We need 30,000 insulating tubes a year for a 12 kV vacuum interrupter; the tube separates its two live ends and holds the vacuum. A steel cap, 72 mm across with a 1.2 mm wall, stands on each end face through a copper ring of 67 to 79 mm. Heights count from the lower end face. A floating metal shield, 61 mm across below and 64.5 mm above, comes in from the top; its shoulder, at 15° to the axis, needs a seat that starts at 62 mm diameter and 64.5 mm height. Shields 61 mm across reach 3 mm into both ends. The outside needs 115 mm of clearance and 160 mm of creepage, within 90 mm across. Joints are made at up to 800 °C.

Alumina insulates, stays tight and stands the furnace, where glass would soften. The tube is 127 mm long, which covers the clearance, but a smooth wall would give no more creepage than that. Eighteen rounded ribs, 80 mm over 74 mm roots, lengthen the path to about 180 mm.

The blank is pressed isostatically, turned while green, and fired. Firing scatters the bore by about 1%, or 0.7 mm on 66 mm, so the shield gets 1.5 mm of play on its diameter above the seat and 1 mm below. The seat is a ledge at mid-length with a 2 mm land of 62 mm bore and a 15° cone on either side; the upper cone centres the shield whatever the bore's exact size.

The ends are ground flat for the caps. Ends and ledge are metallised so that filler wets them, and the ribs are glazed.

CAD program (CadQuery, mm):

```python
"""Envelope."""

from math import radians, sqrt, tan
import cadquery as cq

EDGE = 0.5  # chamfer on turned edges
RIB_D, ROOT_D, ENVELOPE_H = 80, 74, 127
RIBS, RIB_PITCH, RIB_R, ROOT_R = 18, 7.1, 2.2, 1.2
END_RIB_H, END_RIB_R = 5.3, 1.7
ENVELOPE_BORE, LEDGE_BORE, LEDGE_LAND, LEDGE_ANGLE = 66, 62, 2, 15
LEDGE_RISE = 1 / (2 * tan(radians(LEDGE_ANGLE)))  # for each mm of diameter

rib_r, root_r, bore_r = RIB_D / 2, ROOT_D / 2, ENVELOPE_BORE / 2
mid = ENVELOPE_H / 2

# root fillet centre, seen from the centre of its rib
root_dx = root_r + ROOT_R - (rib_r - RIB_R)
root_dz = sqrt((RIB_R + ROOT_R) ** 2 - root_dx**2)
# where the rib's round meets the root fillet
blend = RIB_R / (RIB_R + ROOT_R)
blend_x, blend_dz = rib_r - RIB_R + blend * root_dx, blend * root_dz

# lower end rib
wall = (
    cq.Workplane("XZ")
    .moveTo(bore_r, EDGE)
    .lineTo(bore_r + EDGE, 0)
    .lineTo(rib_r - EDGE, 0)
    .lineTo(rib_r, EDGE)
    .lineTo(rib_r, END_RIB_H - END_RIB_R)
    .tangentArcPoint((rib_r - END_RIB_R, END_RIB_H), relative=False)
    .lineTo(root_r + ROOT_R, END_RIB_H)
    .threePointArc(
        (root_r + ROOT_R * (1 - sqrt(0.5)), END_RIB_H + ROOT_R * (1 - sqrt(0.5))),
        (root_r, END_RIB_H + ROOT_R),
    )
)

# round ribs between the end ribs
for i in range(RIBS - 2):
    z = mid + (i - (RIBS - 3) / 2) * RIB_PITCH
    wall = (
        wall.lineTo(root_r, z - root_dz)
        .tangentArcPoint((blend_x, z - blend_dz), relative=False)
        .threePointArc((rib_r, z), (blend_x, z + blend_dz))
        .tangentArcPoint((root_r, z + root_dz), relative=False)
    )

# upper end rib, then down the bore
step = ENVELOPE_BORE - LEDGE_BORE  # a ledge, whose cone seats and centres the vapour shield
ledge_h = LEDGE_LAND + 2 * step * LEDGE_RISE
wall = (
    wall.lineTo(root_r, ENVELOPE_H - END_RIB_H - ROOT_R)
    .tangentArcPoint((root_r + ROOT_R, ENVELOPE_H - END_RIB_H), relative=False)
    .lineTo(rib_r - END_RIB_R, ENVELOPE_H - END_RIB_H)
    .tangentArcPoint((rib_r, ENVELOPE_H - END_RIB_H + END_RIB_R), relative=False)
    .lineTo(rib_r, ENVELOPE_H - EDGE)
    .lineTo(rib_r - EDGE, ENVELOPE_H)
    .lineTo(bore_r + EDGE, ENVELOPE_H)
    .lineTo(bore_r, ENVELOPE_H - EDGE)
    .lineTo(bore_r, mid + ledge_h / 2)
    .lineTo(LEDGE_BORE / 2, mid + LEDGE_LAND / 2)
    .lineTo(LEDGE_BORE / 2, mid - LEDGE_LAND / 2)
    .lineTo(bore_r, mid - ledge_h / 2)
    .close()
)

result = wall.revolve(360, (0, 0, 0), (0, 1, 0))
```
